Spilled water or ethanol must not pass between a heated plate and the plastic well that stands on it. The plate has a step 131 × 163 mm with 1.5 mm corners, 4 mm high, and a flat land 4 mm wide round it. The well's rim, about 2.3 mm wide and 131.7 × 163.7 inside, comes down over the step and stops 2.3 mm above the land. This seal fills that gap at up to 100 °C. During assembly the plate is lifted into place from below, and the seal has to stay on it without being held. Production is 1,500 a year.

It has to be soft, because the rim is a thin plastic edge, and it has to live at 100 °C. Silicone of about 30 Shore A does both.

A 3 mm sheet in the 2.3 mm gap is squeezed by 0.7 mm, or 23%. That leaves some squeeze where the rim bows between its fixings. The ring is 4 mm wide, so it covers the land and the 2.3 mm rim lands inside its edges.

The inside is cut 129.8 × 161.8 mm, 0.6 mm small on each side. Its corners are 0.9 mm and the step's are 1.5 mm, so stretching it over the step lengthens its inner edge from 581.7 to 585.4 mm, about 0.6%. That is enough to grip the step without glue and little enough not to thin the section.

A plain flat ring can be die cut from sheet, in one piece without a joint.

CAD program (build123d, mm):

```python
"""Gasket. Cut small, so that it is stretched round the plate's step and stays there."""

from build123d import *

BLOCK_W = 65
BLOCK_L = 81
BAY_W, BAY_L = 2 * BLOCK_W + 1, 2 * BLOCK_L + 1
GASKET_W = 4
GASKET_T = 3
GASKET_GRIP = 0.6


def bay_frame(grow, width):
    with BuildSketch() as frame:
        for out, mode in ((grow + width, Mode.ADD), (grow, Mode.SUBTRACT)):
            RectangleRounded(BAY_W + 2 * out, BAY_L + 2 * out, 1.5 + out, mode=mode)
    return frame.sketch


with BuildPart() as gasket:
    extrude(bay_frame(-GASKET_GRIP, GASKET_W), amount=GASKET_T)

result = gasket.part
```
